The battery housing of an outdoor vehicle has a door on each side, and above each door a gap of 306 mm between two 25 mm square steel beams has to be bridged. The bridge's top lies level with the beams and supports the edge of the deck, which may press on its middle with 750 N. Its outer face is the land for the door's foam gasket, which is 24 mm wide here and 3 mm thick, squeezed to 2 mm; the land must be flat and unbroken. Rain reaches it; 20 are made a year.

A square tube gives both faces at once: a flat top for the deck and a flat side for the gasket. Its corners, rounded to 3 mm, leave 19 mm of that side flat, and the squeezed foam seals on this. I saw 25 x 25 x 2 mm S235 tube to 306 mm and weld it between the beams. The welds are ground flush on the top and the outer face, where deck and gasket cross them, and the steel is then painted against the rain.

Taken as freely supported, 750 N at mid-span makes 57 N m, which is about 50 MPa at the section through the drain hole. The welded ends lower that further.

Those welds also close the tube, so a 4 mm hole in the middle of the underside vents it during welding and drains it afterwards. It sits there to leave the gasket's face whole.

The model, in build123d:

```python
"""Door lintel."""

from build123d import *

TUBE, TUBE_WALL, TUBE_R = 40, 2, 3
VENT = 4
FLOOR_BEAM_Y = 158
HOUSE_Y = FLOOR_BEAM_Y + TUBE / 2
HOUSE_TUBE = 25


def box_section(plane, w=TUBE, h=TUBE, wall=TUBE_WALL):
    with BuildSketch(plane) as s:
        RectangleRounded(w, h, TUBE_R)
        RectangleRounded(w - 2 * wall, h - 2 * wall, TUBE_R - wall, mode=Mode.SUBTRACT)
    return s.sketch


def holes(d, points=((0, 0),), plane=Plane.XY, depth=None):
    with Locations(*[plane.location * Pos(*p) for p in points]):
        Hole(d / 2, depth)


with BuildPart() as p:
    extrude(box_section(Plane.XZ, HOUSE_TUBE, HOUSE_TUBE), HOUSE_Y - HOUSE_TUBE, both=True)
    holes(VENT, plane=Plane.XY.offset(-HOUSE_TUBE / 2), depth=2 * TUBE_WALL)

result = p.part
```
